- Turns a servo's output into a pull on a steering link. It is pushed on by hand and must have no play.
- Datum: end of the shaft, on its axis, z up.
- Shaft: 25-tooth straight-sided spline, 5.9 mm over the tips, 5.3 mm at the roots, running from z 0 down to -3.9, tapped M3.
- An M3 pan or button head screw holds it from above.
- Links hook into 1.4 mm holes. Owners want a choice of radius from 7 to 16 mm, in four directions.
- The case's turret ends at z -6.2.
- Working pull 18 N at 16 mm; 74 N at stall.
- Outdoors, -10 to 50 °C.
- 1,500 a year, and light. Our moulder cannot fill walls under 0.8 mm.

A spline socket and sixteen holes in every piece are work for a mould, so the horn is moulded in PA6-GF30. It parts under the arms; the core forms hub and socket, and the sides have 1° of draft.

Each of the four arms has holes at 7, 10, 13 and 16 mm. An arm is 2.5 mm thick and narrows from 7.6 to 3.2 mm toward the tip, as the bending does. At the arm's root, 5.5 mm from the axis, the stall pull gives 74 N x 10.5 mm = 777 N mm, about 32 MPa, low for this nylon.

The socket is 3.5 mm deep and 0.01 mm tight on diameter, to go on by hand without play. The drawn size alone does not assure that: this nylon shrinks by 0.3 to 0.8% in the mould, and that spread is 0.03 mm on 5.9 mm. So the core is first made slightly large, then cut down until mouldings that have taken up their moisture push onto the shaft by hand and show no play. Each batch is tried on a shaft. A cone at its mouth finds the spline. The hub is 8.6 mm across, about 1.3 mm of wall outside the teeth. The screw head sits in a 6 mm ring whose wall is 0.8 mm, the least that fills.

The part in CadQuery (millimetres):

```python
"""Horn."""

import math
import cadquery as cq

EDGE = 0.2
SPLINE_TEETH, SPLINE_D, SPLINE_ROOT_D, SPLINE_LAND = 25, 5.9, 5.3, 0.12  # 25T servo spline, straight flanks
ARM_L, ARM_T, ARM_W, ARM_KNEE, ARM_TIP_W, ARM_TIP_R, ARM_BLEND = 18, 2.5, 7.6, 8, 3.2, 1.4, 2
ARM_TOP, ARM_EDGE, DRAFT = 1.8, 0.3, 1
HORN_HOLE_D, HORN_HOLE_FIRST, HORN_HOLE_PITCH, HORN_HOLES = 1.4, 7, 3, 4
HORN_HUB_D, SOCKET_DEPTH, SOCKET_PRESS = 8.6, 3.5, 0.01
RING_BORE, RING_PROUD, GROOVE_D, GROOVE_DEPTH, HORN_BORE = 6, 0.5, 9, 0.6, 3.1  # the ring takes an M3 head, ISO 7045 or ISO 7380
RING_D = RING_BORE + 2 * 0.8  # the thinnest wall that fills


def level(z):
    return cq.Workplane("XY", origin=(0, 0, z))


def polar(radius, degrees):
    return radius * math.cos(math.radians(degrees)), radius * math.sin(math.radians(degrees))


def serration(tight=0.0):
    """Corners of the spline's outline, with one tooth on +x."""
    pitch, land = 360 / SPLINE_TEETH, math.degrees(SPLINE_LAND / SPLINE_D)
    tooth = [(SPLINE_D, -land), (SPLINE_D, land), (SPLINE_ROOT_D, pitch / 2 - land), (SPLINE_ROOT_D, pitch / 2 + land)]
    return [polar((d - tight) / 2, k * pitch + at) for k in range(SPLINE_TEETH) for d, at in tooth]


side = [
    (ARM_W / 2, -ARM_W / 2),
    (ARM_KNEE, -ARM_W / 2),
    (ARM_L, -ARM_TIP_W / 2),
    (ARM_L, ARM_TIP_W / 2),
    (ARM_KNEE, ARM_W / 2),
]
outline = [(c * x - s * y, s * x + c * y) for c, s in ((1, 0), (0, 1), (-1, 0), (0, -1)) for x, y in side]
arms = cq.Sketch().polygon(outline + outline[:1])
for near, far, radius in ((ARM_L, 2 * ARM_L, ARM_TIP_R), (ARM_KNEE, ARM_KNEE + 2, ARM_KNEE), (0, ARM_W, ARM_BLEND)):
    arms = arms.reset().vertices().filter(lambda v: near < v.Center().Length < far).fillet(radius)
arms = arms.reset()

horn = level(ARM_TOP - ARM_T).placeSketch(arms).extrude(ARM_T, taper=DRAFT)
horn = horn.faces(">Z").edges().fillet(ARM_EDGE)
hub = level(ARM_TOP - ARM_T).circle(HORN_HUB_D / 2).extrude(-(ARM_TOP - ARM_T + SOCKET_DEPTH), taper=DRAFT)
horn = horn.union(hub)
horn = horn.edges(cq.selectors.NearestToPointSelector((0, 0, ARM_TOP - ARM_T))).fillet(ARM_EDGE)

# Seat for the horn screw, inside a raised ring
groove = cq.Solid.makeCone(
    GROOVE_D / 2 - GROOVE_DEPTH / 2, GROOVE_D / 2, GROOVE_DEPTH, pnt=cq.Vector(0, 0, ARM_TOP - GROOVE_DEPTH)
)
ring = level(ARM_TOP - GROOVE_DEPTH).circle(RING_D / 2).circle(RING_BORE / 2).extrude(GROOVE_DEPTH + RING_PROUD)
horn = horn.cut(cq.Workplane(obj=groove)).union(ring)
horn = horn.cut(cq.Workplane("XY").circle(HORN_BORE / 2).extrude(2 * SOCKET_DEPTH, both=True))
holes = [polar(HORN_HOLE_FIRST + k * HORN_HOLE_PITCH, turn) for k in range(HORN_HOLES) for turn in (0, 90, 180, 270)]
horn = horn.cut(cq.Workplane("XY").pushPoints(holes).circle(HORN_HOLE_D / 2).extrude(2 * ARM_T, both=True))

# 25T socket, a push fit on the flanks
horn = horn.cut(cq.Workplane("XY").polyline(serration(SOCKET_PRESS)).close().extrude(-SOCKET_DEPTH))
lead_in = cq.Solid.makeCone(
    SPLINE_D / 2 + EDGE, SPLINE_D / 2 - 2 * EDGE, 3 * EDGE, pnt=cq.Vector(0, 0, -SOCKET_DEPTH)
)
horn = horn.cut(cq.Workplane(obj=lead_in))

result = horn
```
